A 50 kVA generator set has to carry its ratings where an electrician can read them from outside: output, voltage, current, frequency and power factor.

- Place: the flat outer face of a corner post, 2 mm coated steel, 165 wide.
- The post has four 3.3 holes, 120 apart across and 78 apart in height. Their centre is the datum.
- The post's edges lie 82.5 to either side of it, and its foot 54 below.
- The plate must lie flat and leave no sharp corner for passing hands.
- Rain and sun for the life of the set.
- 300 a year.

Outdoors for life, the plate should not depend on paint to stay legible. I use 1 mm aluminium 5052-H32, which does not rust if it is scratched.

The outline is 132 × 90. That puts each of the four 3.3 holes 6 mm from the two nearest edges, enough for the head of a 3 mm rivet to sit wholly on the plate. Between the heads some 114 mm remain for a line of text. On the post it leaves 16.5 at each side and 9 above the foot.

The corners are rounded to 3 mm so that they do not catch a hand. With the post's 2 mm skin the rivets grip 3 mm in all.

It is laser-cut: a flat outline with four holes needs no punch at 300 a year.

A blank plate would miss its main purpose and show none of the five ratings. So after cutting, its outer face is engraved, 0.2 deep in letters 5 high, with 50 kVA / 40 kW, 400/230 V, 72 A, 50 Hz and power factor 0.8. The letters need no paint, and 0.8 of metal stays under them. The five lines, 12 apart, take 53 of the height and lie clear of the rivet heads.

The part in build123d (millimetres):

```python
"""Rating plate."""

from build123d import *

RIVET_HOLE = 3.3
RATING_W = 132
RATING_H = 90
RATING_T = 1
RATING_RIVETS = (120, 78)
RATINGS = ("50 kVA / 40 kW", "400/230 V", "72 A", "50 Hz", "Power factor 0.8")
LETTER_SIZE, LINE_PITCH, ENGRAVING = 7, 12, 0.2  # a font size of 7 gives capitals 5 high
X, Y, Z = Vector(1, 0, 0), Vector(0, 1, 0), Vector(0, 0, 1)
CUT = Mode.SUBTRACT
UP = (Align.CENTER, Align.CENTER, Align.MIN)


def pose(origin, z=Z, x=None):
    """A place at origin whose z (and x) axis points the given way."""
    return Location(Plane(origin, x_dir=x, z_dir=z))


def astride(spacing):
    return -spacing / 2, spacing / 2


def corners(spacing, about=(0, 0)):
    """The four points of a rectangular bolt pattern."""
    return [(about[0] + i * spacing[0] / 2, about[1] + j * spacing[1] / 2) for i in (-1, 1) for j in (-1, 1)]


def workplanes(plane):
    """The plane, at each place of the pattern that is open."""
    with Locations(plane) as pattern:
        return [Plane(place) for place in pattern.locations]


def prism(sketch, plane, start, end, mode=Mode.ADD):
    """A sketch, laid on the plane and extruded between two heights above it."""
    for base in workplanes(plane.offset(start)):
        extrude(base * sketch, end - start, base.z_dir, mode=mode)


def block(xs, ys, zs, r=0, along=Axis.Z, mode=Mode.ADD):
    """A block between limits (one number: that width, centred); r rounds its edges along an axis."""
    low, high = map(Vector, zip(*[sorted(s) if isinstance(s, tuple) else astride(s) for s in (xs, ys, zs)]))
    middle, size = (low + high) / 2, high - low
    if r:
        plane = Plane(middle, x_dir=Y if along == Axis.X else X, z_dir=along.direction)
        wide, tall, long = (abs(size.dot(way)) for way in (plane.x_dir, plane.y_dir, plane.z_dir))
        with BuildSketch(mode=Mode.PRIVATE) as section:
            RectangleRounded(wide, tall, r)
        prism(section.sketch, plane, *astride(long), mode)
    else:
        with Locations(middle):
            Box(*size, mode=mode)


def drill(d, points, way):
    """Holes from each point, as deep as the vector way."""
    with Locations([pose(Vector(p), way) for p in points]):
        Cylinder(d / 2, way.length, align=UP, mode=CUT)


w = RATING_W
h = RATING_H
t = RATING_T
r = 3
hole = RIVET_HOLE
points = corners(RATING_RIVETS)

with BuildPart() as flat:
    block(w, h, (0, t), r)
    if hole:
        drill(hole, points, Z * t)
    with BuildSketch(mode=Mode.PRIVATE) as lettering:
        for k, line in enumerate(RATINGS):
            with Locations((0, (2 - k) * LINE_PITCH)):
                Text(line, LETTER_SIZE)
    prism(lettering.sketch, Plane.XY, t - ENGRAVING, t, CUT)  # in the outer face

result = flat.part
```
